It closes the watertight box of a pool cleaner, 2 m under water, and carries what must reach outside. Datum: the box's rim, at the pump's axis; x along the cleaner, y across.
- Box: outside x −60 to 34, y ±126, corners R12. A 3.53 mm sealing cord runs in its rim, with 16 screws of 3.5 mm outside it.
- Pump flange: face at 27 mm, 64 mm across, four 2.9 mm screws on a 58 mm circle, over a 45 mm motor.
- Pump duct: screw seats at 21 mm, y ±40.
- Charging socket at (−26, −109): seat at 99.5 mm, neck 12 mm with flats 11 mm apart, 4 mm panel. The neck must not turn.
- Hall switch at (−8.5, 109), dry, its top at 80.3 mm; a magnet outside works it from above. Its holder, a tube that tapers from 19.9 mm at its foot to 18.2 mm at its top, goes in from below; the holder's 2.9 mm screw is at (6.5, 109), its seat level with the rim.
- Circuit board inside, centre (−13, 62), screws 72 × 56 mm apart, 2 mm below the rim.
- Lamp socket M10 at (−40, −48); M4 electrodes at (18, −58) and (18, −80); leak-test port at (−40, −80).

This one piece carries everything on the list, so the box needs only one long seal. PC-ABS is tough and moulds flat enough for the cord.

A flat 3 mm flange presses on the cord and takes the 16 screws. Inside it the deck rises 8 mm, to 11 mm above the rim, which stiffens the plate and gives the board its room. At 2 m, 0.02 MPa on an 88 mm span gives about 9 MPa (0.5 × 0.02 × (88/3)²).

A dome lifts the pump flange to its height. The charging socket and the Hall switch get hollow towers, cored from below. One ends in a 4 mm panel with a flatted hole that holds the socket against turning. The other ends in a closed 2.5 mm roof, so the magnet works through it and nothing needs sealing there.

Board bosses hang from the deck. Electrodes, test port and lamp socket have shallow O-ring seats on the wet side. Four ribs guide the cover into the tub.

The part in FreeCAD (millimetres):

```python
"""Tub cover, in the cleaner's coordinates: the brief's datum lies at (-16, 0, 130), and z points up."""

import math
import FreeCAD as App
import Part
from FreeCAD import Vector

DRAFT = 1  # usual mould draft, degrees
FINE_DRAFT = 0.6  # on deep walls, ribs and seats
SMALL, MEDIUM, LARGE = 2.9, 3.5, 4.2  # thread-forming screws
PILOT = {SMALL: 2.3, MEDIUM: 2.8, LARGE: 3.3}
CLEAR = {SMALL: 3.2, MEDIUM: 3.9, LARGE: 4.6, 3: 3.4, 4: 4.3}
BOSS = {SMALL: 6.4, MEDIUM: 7.4, LARGE: 8.8}
PUMP_X = -16
PORT = (-42, -109)
SLIDER = (-46, 109)
SLIDER_TRAVEL = 6
TUB_X = (-76, 18)
TUB_Y = 126
TUB_R = 12
TUB_TOP = 130
TUB_WALL = 3
EAR_OUT = 8.2
FLANGE_OUT = 12.6
DECK_Z = 141
DOME_Z = 160
DOME_D = 53
DOME_BORE = 45.6
FLANGE_T = 3
FLANGE_SCREWS = 58
PUMP_Z = DOME_Z - FLANGE_T
DUCT_FOOT = 151
DUCT_EAR = 40
PORT_STEM = 12
PORT_FLATS = 11
PORT_SEAT = 229.5
PORT_PANEL = 4
HALL_Z, MAGNET_X = 213, 10.5
HALL = (SLIDER[0] + MAGNET_X + SLIDER_TRAVEL + 5, SLIDER[1])  # the magnet gives 10 mT here when on, and under 1 mT when off
HALL_ROOF = HALL_Z - 2.5
HALL_BORE = 20
HALL_EAR = 15
GLAND_DEEP = 0.78  # seats of the O-rings of 1 mm cord
BOARD_AT = (-29, 62, 128)
BOARD_HOLES = (72, 56)
ELECTRODES = [(2, -58), (2, -80)]
TEST_PORT = (-56, -80)
LAMP_SOCKET = (-56, -48)
LAMP_THREAD = 10


def slope(degrees):
    return math.tan(math.radians(degrees))


def polar(r, degrees):
    return r * math.cos(math.radians(degrees)), r * math.sin(math.radians(degrees))


def post(d, foot, tip, at=(0, 0), draft=FINE_DRAFT):
    """A round boss or core pin along z, d across at its foot and narrowing to its tip."""
    base, axis = Vector(*at, foot), Vector(0, 0, tip - foot)
    h = abs(tip - foot)
    return Part.makeCone(d / 2, d / 2 - h * slope(draft), h, base, axis) if draft else Part.makeCylinder(d / 2, h, base, axis)


def pilot(size, mouth, end, at=(0, 0)):
    """The cored hole for a thread-forming screw."""
    return post(PILOT[size] + 0.12, mouth, end, at)


def across(points, y0, y1):
    """A side view (x, z), drawn out from y0 to y1."""
    corners = [Vector(x, y0, z) for x, z in points]
    return Part.Face(Part.makePolygon(corners + corners[:1])).extrude(Vector(0, y1 - y0, 0))


def rounded(x0, x1, y0, y1, z, r):
    """A rectangular wire at height z, with corners of radius r."""
    centres = [(x1 - r, y1 - r), (x0 + r, y1 - r), (x0 + r, y0 + r), (x1 - r, y0 + r)]
    arcs = [Part.makeCircle(r, Vector(x, y, z), Vector(0, 0, 1), 90 * i, 90 * i + 90) for i, (x, y) in enumerate(centres)]
    edges = []
    for arc, following in zip(arcs, arcs[1:] + arcs[:1]):
        edges += [arc, Part.makeLine(arc.Vertexes[-1].Point, following.Vertexes[0].Point)]
    return Part.Wire(edges)


def tub_block(out, foot, tip, draft=0):
    """The plan of the tub at its rim, grown by out."""
    wires = []
    for z, e in ((foot, 0), (tip, abs(tip - foot) * slope(draft))):
        grow = out - e
        wires.append(rounded(TUB_X[0] - grow, TUB_X[1] + grow, -TUB_Y - grow, TUB_Y + grow, z, TUB_R + grow))
    return Part.makeLoft(wires, True, True)


def tub_screws():
    (x0, x1), slant = TUB_X, (TUB_R + EAR_OUT) / math.sqrt(2) - TUB_R
    ends = [(x0 - slant, TUB_Y + slant), (x1 + slant, TUB_Y + slant), (-9, TUB_Y + EAR_OUT)]
    return [(x, 44 * k) for x in (x0 - EAR_OUT, x1 + EAR_OUT) for k in range(-2, 3)] + [(x, s * y) for x, y in ends for s in (-1, 1)]


def board_screws():
    return [(BOARD_AT[0] + a * BOARD_HOLES[0] / 2, BOARD_AT[1] + b * BOARD_HOLES[1] / 2) for a in (-1, 1) for b in (-1, 1)]


def duct_screws():
    return [(PUMP_X, s * DUCT_EAR) for s in (-1, 1)]


def flange_screws():
    return [(PUMP_X + u, v) for u, v in (polar(FLANGE_SCREWS / 2, a) for a in (45, 135, 225, 315))]


def hall_screw():
    return HALL[0] + HALL_EAR, HALL[1]


def port_neck(play, foot, tip):
    """The neck of the charging socket, with the two flats that keep it from turning with the cap."""
    half = (PORT_FLATS + play) / 2
    flats = Part.makeBox(20, 2 * half, abs(tip - foot), Vector(-10, -half, min(foot, tip)))
    return post(PORT_STEM + play, foot, tip, draft=0).common(flats)


plate, ceiling, pump = TUB_TOP + TUB_WALL, DECK_Z - TUB_WALL, (PUMP_X, 0)
(x0, x1), ear = TUB_X, hall_screw()

cover = tub_block(FLANGE_OUT, TUB_TOP, plate).multiFuse([
    tub_block(0, plate - 1, DECK_Z, DRAFT),
    post(DOME_D, DECK_Z - 1, PUMP_Z, pump),
    *(post(BOSS[SMALL] + 0.3, DECK_Z - 1, PUMP_Z, at) for at in flange_screws()),
    post(27.5, DECK_Z - 1, PORT_SEAT, PORT),
    post(25, DECK_Z - 1, HALL_Z, HALL),
    *(post(BOSS[SMALL] + 0.3, DECK_Z - 1, DUCT_FOOT, at) for at in duct_screws()),
]).removeSplitter()

cover = cover.cut([
    tub_block(-TUB_WALL, TUB_TOP, ceiling, DRAFT),
    post(DOME_BORE, PUMP_Z, ceiling, pump, -FINE_DRAFT),
    *(pilot(SMALL, PUMP_Z, PUMP_Z - 12, at) for at in flange_screws()),
    post(21.7, ceiling, PORT_SEAT - PORT_PANEL, PORT),
    port_neck(0.2, PORT_SEAT, PORT_SEAT - PORT_PANEL).translated(Vector(*PORT, 0)),
    post(HALL_BORE, ceiling, HALL_ROOF, HALL),
]).removeSplitter()

# bosses of the board, the Hall switch's holder and the leak-test plug; ribs that guide the cover into the tub
cover = cover.multiFuse([
    *(post(BOSS[SMALL] + 0.3, ceiling + 1, BOARD_AT[2], at) for at in board_screws()),
    post(10, ceiling + 1, DECK_Z - 8, TEST_PORT),
    post(BOSS[SMALL] + 0.3, ceiling + 1, TUB_TOP, ear),
    *(across([(x - s * 2, ceiling + 1), (x - s * 2, TUB_TOP), (x - s * 3.2, TUB_TOP), (x - s * 3.6, TUB_TOP - 3),
              (x - s * 6, TUB_TOP - 3), (x - s * 6.4, ceiling + 1)], y - 0.9, y + 0.9)
      for x, s in ((x0, -1), (x1, 1)) for y in (-104, 104)),
]).removeSplitter()

sealed = [*ELECTRODES, TEST_PORT]
cover = cover.cut([
    *(post(CLEAR[MEDIUM], TUB_TOP, plate, at, 0) for at in tub_screws()),
    *(pilot(SMALL, BOARD_AT[2], ceiling, at) for at in board_screws()),
    *(pilot(SMALL, DUCT_FOOT, DECK_Z, at) for at in duct_screws()),
    pilot(SMALL, TUB_TOP, ceiling + 0.5, ear),
    post(5, DECK_Z - 2, TUB_TOP, TEST_PORT, 0),
    post(LAMP_THREAD + 0.2, DECK_Z, TUB_TOP, LAMP_SOCKET, 0),
    post(LAMP_THREAD + 2.4, DECK_Z, DECK_Z - GLAND_DEEP, LAMP_SOCKET, 0),
    *(post(CLEAR[4], DECK_Z, DECK_Z - 4, at, 0) for at in sealed),
    *(post(6.6, DECK_Z, DECK_Z - GLAND_DEEP, at, 0) for at in sealed),
]).removeSplitter()

result = cover
Part.show(result)
```
